Needed: the straight member between shoulder and elbow of a robot arm, 1,500 a year.

- It ends in two equal connectors. Their seats face each other 250 mm apart; each seat is a bore of 87 mm diameter, 12 mm deep, with a flat bottom.
- Each bottom is 5 mm thick. It has eight 4.5 mm holes at 39.7 mm radius (22.5° + 45°n) for M4 × 16 screws from outside, and a 4.02 mm hole at 0° for a dowel 10 mm long.
- Retaining compound fills the seats.
- Both connectors must point the same way, since any twist between them tilts the elbow.
- A wire bundle runs through the middle.
- Peak load is 325 N m, in bending or twist, when a joint's brake catches the moving arm and slips.
- The outside is in view and gets coolant mist.

Drawn 6061 tube of 88 × 8 mm needs only sawing, turning at the ends, drilling and paint. The paint keeps the coolant off the outside; the turned ends are masked, as it would fill the gap for the compound. The length is 250 mm, from seat to seat.

The end faces decide the wall. After turning, each M4 thread keeps about 1.7 mm of metal on either side; a 5 mm wall would leave about 0.2 mm. Strength is no issue: at the turned ends 325 N m gives about 10 MPa, holes counted. Over the full length the same moment twists the tube by only about 0.056°.

Each end is turned to 86.92 mm for 12.2 mm, which leaves 0.04 mm all round for the compound. The threads are 12 mm deep for screws that enter by 11 mm.

A press hole for the dowel stands at 0° in each end. Both ends are drilled in one jig, so the connectors line up without adjustment.

The model, in FreeCAD:

```python
"""Upper arm tube. It lies along z from 79 to 329, with z = 0 on the shoulder joint's axis; the connectors are called collars here."""

import math
import FreeCAD as App
import Part
from FreeCAD import Vector

UPPER_ARM = 408
PITCH = {2.5: 0.45, 3: 0.5, 4: 0.7, 6: 1, 8: 1.25, 10: 1.5}
LEAD_IN = 0.5
BOND = 0.04
LARGE_PORT = 74
UPPER_R = 44
COLLAR_TOP = 91
UPPER_WALL = 8
UPPER_START = 79
TUBE_CIRCLE, TUBE_SCREWS, TUBE_THREAD, TUBE_DOWEL = 39.7, [22.5 + 45 * n for n in range(8)], 12, (4, 10)  # each collar is screwed and dowelled to the tube's end face
FLIP = App.Rotation(Vector(1, 0, 0), 180)


def around(r, angles, z=0, turn=App.Rotation()):
    """Places on a circle, each with its x outward."""
    return [App.Placement(Vector(), App.Rotation(Vector(0, 0, 1), angle)) * App.Placement(Vector(r, 0, z), turn) for angle in angles]


def chamfered(points):
    """An outline in which a corner's third number is its chamfer."""
    out = []
    for k, point in enumerate(points):
        for other in (points[k - 1], points[(k + 1) % len(points)]) if len(point) > 2 else ():
            part = point[2] / math.dist(point[:2], other[:2])
            out.append((point[0] + (other[0] - point[0]) * part, point[1] + (other[1] - point[1]) * part))
        if len(point) == 2:
            out.append(point)
    return out


def half(points):
    """The half section of a round piece, from (radius, height) corners."""
    corners = [Vector(r, 0, z) for r, z in chamfered(points)]
    return Part.Face(Part.makePolygon(corners + corners[:1]))


def drilled(*steps):
    """A hole down from z = 0 in steps of (diameter, depth), ending in the drill's point."""
    points, top = [(0, 0)], 0
    for d, depth in steps:
        points += [(d / 2, -top), (d / 2, -depth)]
        top = depth
    return half(points + [(0, -top - 0.3 * steps[-1][0])]).revolve(Vector(0, 0, 0), Vector(0, 0, 1), 360)


def tap_drill_depth(m, depth):
    return depth + 2 * PITCH[m]


def tapped(m, depth):
    return drilled((m, depth), (m - PITCH[m], tap_drill_depth(m, depth)))


def press_hole(d, depth):
    """A blind hole, reamed to grip a dowel."""
    return drilled((d - 0.02, depth), (d - 0.2, depth + 1))


def cut_at(shape, places, hole):
    return shape.cut([hole.transformed(place.toMatrix()) for place in places])


UPPER_PROFILE = [(UPPER_R - UPPER_WALL, UPPER_START), (UPPER_R - 0.5 - BOND, UPPER_START, LEAD_IN), (UPPER_R - 0.5 - BOND, COLLAR_TOP + 0.2), (UPPER_R, COLLAR_TOP + 0.2)]
UPPER_PROFILE += [(r, UPPER_ARM - z, *rest) for r, z, *rest in reversed(UPPER_PROFILE)]


def tube_end_holes(angles):
    return around(TUBE_CIRCLE, angles, UPPER_START, FLIP) + around(TUBE_CIRCLE, angles, UPPER_ARM - UPPER_START)


d, depth = TUBE_DOWEL[0], TUBE_DOWEL[1] - UPPER_START + LARGE_PORT
tube = half(UPPER_PROFILE).revolve(Vector(0, 0, 0), Vector(0, 0, 1), 360)
tube = cut_at(tube, tube_end_holes(TUBE_SCREWS), tapped(4, TUBE_THREAD))
tube = cut_at(tube, tube_end_holes([0]), press_hole(d, depth))

result = tube
Part.show(result)
```
